Each side of our vacuum gate valve needs a port that joins the customer's pipe and also gives the gate its seat. Measure from the valve's middle plane.

- **Outside:** DN200 CF to ISO 3669, with its face at 40 mm. Bore 200, outside 253, knife edge 216.9, recess 222.2, 24 tapped M8 on 231.8 mm.
- **Inside:** a flat seat at 16 mm. The gate's O-ring meets it at 208.5 mm mean diameter; the gate plates are 218 mm across.
- **Body:** a 4 mm welded stainless wall between 17 and 21 mm, with 230 mm of flat width. Its hole is cut to suit you.

The gate presses on the seat with up to 6.7 kN. The valve is baked at 150 °C and must be leak-tight in ultra-high vacuum. We need 600 a year.

One ring does both jobs, so no extra joint lies between seat and pipe. It is turned from 304L, which welds without losing its corrosion resistance.

A 220 mm spigot, 5 mm long, passes through the 4 mm wall and stands 1 mm proud inside. It can be welded there, on the vacuum side, and its end is the seat. Welding pulls the ring, so seat and knife edge are finished afterwards.

Outside the wall 19 mm of thickness remain. The M8 holes are tapped 14 mm deep and drilled 16.5 mm; with the drill's point they leave 1.3 mm of floor, so they stay blind.

Recess and bolt holes lie only 0.8 mm apart, so their edges are broken by just 0.25 mm. The knife edge stays sharp. Two 2 mm grooves run from the recess to the rim, so helium can reach the gasket in a leak test.

The model, in build123d:

```python
"""Port flange. Heights count outward from the seat, which lies 16 mm from the valve's middle plane."""

from math import cos, radians, sin, tan
from build123d import *

THREADS = {3: (0.5, 2.5), 4: (0.7, 3.3), 5: (0.8, 4.2), 6: (1, 5), 8: (1.25, 6.8), 10: (1.5, 8.5), 9.73: (0.907, 8.8)}  # pitch, tap drill
POINT = tan(radians(20)) / 2  # height of a drill's point over its diameter
BREAK = 0.4  # the chamfer on cut edges that a hand meets
BORE, FLANGE_D, FACE_TO_FACE = 200, 253, 80
BOLT_CIRCLE, BOLTS, BOLT_TAP = 231.8, 24, (8, 14, 16.5)  # a tapped hole is thread, tapped depth, drilled depth, and 180 if its floor is flat
RECESS_D, RECESS_DEEP, KNIFE_D, KNIFE_DEEP, KNIFE_FLANK, FLANK_DEEP = 222.2, 1.2, 216.9, 0.65, 20, 1.4
FACE_BREAK = 0.25  # on the recess, bolt holes and leak-check grooves, which lie close together; the knife edge stays sharp
LEAK_W, LEAK_DEEP, LEAK_FROM = 2, 1.3, 111.3
SEAT_D, SEAT_Y = 220, 16
BODY_T = 42


def polar(length, angle, start=(0, 0)):
    return start[0] + length * cos(radians(angle)), start[1] + length * sin(radians(angle))


def circle_of(d, count):
    """Evenly spaced places that straddle the axes."""
    return [polar(d / 2, (k + 0.5) * 360 / count) for k in range(count)]


def revolved(points):
    """A body of revolution from (radius, height) points."""
    with BuildPart() as body:
        with BuildSketch(Plane.XZ):
            Polygon(*points, align=None)
        revolve(axis=Axis.Z)
    return body.part


def turned(outside, inside=(), grooves=()):
    """A turned piece from its rising outer and inner profiles, with grooves round the outside."""
    with BuildPart() as body:
        with BuildSketch(Plane.XZ):
            Polygon(*outside, *(inside[::-1] or [(0, outside[-1][1]), (0, outside[0][1])]), align=None)
            for d, start, width in grooves:
                with Locations((d / 2, start)):
                    Rectangle(max(r for r, _ in outside), width, align=Align.MIN, mode=Mode.SUBTRACT)
        revolve(axis=Axis.Z)
    return body.part


def tapped(d, deep, drilled, angle=140):
    """The room of a blind tapped hole, from z = 0 down."""
    core = THREADS[d][1]
    return revolved([(0, 0), (d / 2, 0), (d / 2, -deep), (core / 2, -deep), (core / 2, -drilled), (0, -drilled - POINT * core * (angle == 140))])


FLANGE_T = FACE_TO_FACE / 2 - SEAT_Y
SPIGOT_H = BODY_T / 2 - SEAT_Y
KNIFE = [(KNIFE_D / 2 - (RECESS_DEEP - KNIFE_DEEP) * tan(radians(KNIFE_FLANK)), FLANGE_T - RECESS_DEEP), (KNIFE_D / 2, FLANGE_T - KNIFE_DEEP),
         (KNIFE_D / 2 + (FLANK_DEEP - KNIFE_DEEP) / tan(radians(KNIFE_FLANK)), FLANGE_T - FLANK_DEEP), (RECESS_D / 2, FLANGE_T - FLANK_DEEP),
         (RECESS_D / 2, FLANGE_T - FACE_BREAK), (RECESS_D / 2 + FACE_BREAK, FLANGE_T)]
FLANGE_OUT = [(SEAT_D / 2 - 0.5, 0), (SEAT_D / 2, 0.5), (SEAT_D / 2, SPIGOT_H), (FLANGE_D / 2 - BREAK, SPIGOT_H), (FLANGE_D / 2, SPIGOT_H + BREAK),
              (FLANGE_D / 2, FLANGE_T - 1), (FLANGE_D / 2 - 1, FLANGE_T)]
FLANGE_IN = [(BORE / 2 + 0.5, 0), (BORE / 2, 0.5), (BORE / 2, FLANGE_T - RECESS_DEEP - BREAK), (BORE / 2 + BREAK, FLANGE_T - RECESS_DEEP), *KNIFE]

with BuildPart() as flange:
    add(turned(FLANGE_OUT, FLANGE_IN))
    bolt_hole = tapped(*BOLT_TAP)
    with Locations(*[(x, y, FLANGE_T) for x, y in circle_of(BOLT_CIRCLE, BOLTS)]):
        add(bolt_hole, mode=Mode.SUBTRACT)
        CounterSinkHole(BOLT_TAP[0] / 2, BOLT_TAP[0] / 2 + FACE_BREAK, BOLT_TAP[1], 90)
    for width, deep, taper in ((LEAK_W, LEAK_DEEP, 0), (LEAK_W + 2 * FACE_BREAK, FACE_BREAK, 45)):  # leak-check grooves, and their broken lips
        with BuildSketch(Plane.XY.offset(FLANGE_T)):
            with PolarLocations(FLANGE_D / 2, 2):
                SlotCenterToCenter(FLANGE_D - 2 * LEAK_FROM, width)
        extrude(amount=-deep, taper=taper, mode=Mode.SUBTRACT)

result = flange.part
```
